- This part stands out sideways from a dial indicator's plunger. It stops the plunger from turning and takes the pull of its return spring.
- All distances are from the plunger's axis. The plunger is 4.49 mm across, with an M2 x 0.4 thread right through it crosswise.
- A fixed brass strip with a 2.4 mm wide slot, along the stroke, stands from 10.4 to 11.2 mm. The part slides in that slot for 10.5 mm.
- The spring's hook, of 0.2 mm wire, pulls along the plunger at 8.0 mm, with 0.31 to 0.70 N. It mustn't wander.
- Users changing tips by hand may twist the plunger with 0.1 N m.
- It must be tightened from outside the plunger, and nothing may stand beyond 13 mm.
- Runs dry; 50,000 a year.

Twisting sets the strength. 0.1 N m at the strip, 10.8 mm out, is 9.3 N. The weakest place is the root of the first thread, about 1.5 mm across and 8.95 mm from that force, where the bending stress is about 250 MPa.

I take 420 stainless hardened to about 42 HRC, so the sliding end resists wear in the slot. The pin is cold headed from wire and its thread and groove rolled, which wastes almost nothing on such a slim shape.

The 2.2 mm shank leaves 0.2 mm of play in the slot. It is 9.4 mm long and ends 11.65 mm from the axis, 0.45 mm past the strip. A groove 0.8 mm wide and 0.2 mm deep, centred 8 mm out, keeps the hook in place.

A 3.5 mm hexagon, 1.2 mm high, takes a spanner at the plunger. The M2 stud is 3.5 mm long and ends inside the plunger, clear of its far side.

CAD program (CadQuery, mm):

```python
"""Guide pin. z = 0 is the hexagon's seat on the plunger, 2.25 mm from the plunger's axis; z points outward."""

import math

import cadquery as cq

SPINDLE_D = 4.5
PIN_D = 2.2
PIN_L = 9.4
PIN_GROOVE = 1.8
PIN_GROOVE_W = 0.8
PIN_THREAD, PIN_PITCH, PIN_STUD, PIN_HEX, PIN_HEX_H = 2, 0.4, 3.5, 3.5, 1.2  # M2, set with threadlocker
SPRING_X = 8
PIN_HOOK, PIN_BLANK = SPRING_X - SPINDLE_D / 2, PIN_THREAD - 0.65 * PIN_PITCH


groove = (
    cq.Workplane("XY", origin=(0, 0, PIN_HOOK - PIN_GROOVE_W / 2))
    .circle(PIN_D / 2)
    .circle(PIN_GROOVE / 2)
    .extrude(PIN_GROOVE_W)
)

pin = (
    cq.Workplane("XY")
    .circle(PIN_D / 2)
    .extrude(PIN_L)
    .union(cq.Workplane("XY").circle(PIN_BLANK / 2).extrude(-PIN_PITCH))
    .union(
        cq.Workplane("XY", origin=(0, 0, -PIN_PITCH))
        .circle(PIN_THREAD / 2)
        .extrude(-(PIN_STUD - PIN_PITCH))
    )
    .union(
        cq.Workplane("XY")
        .polygon(6, PIN_HEX / math.cos(math.pi / 6))
        .extrude(PIN_HEX_H)
    )
    .cut(groove)
)

result = pin
```
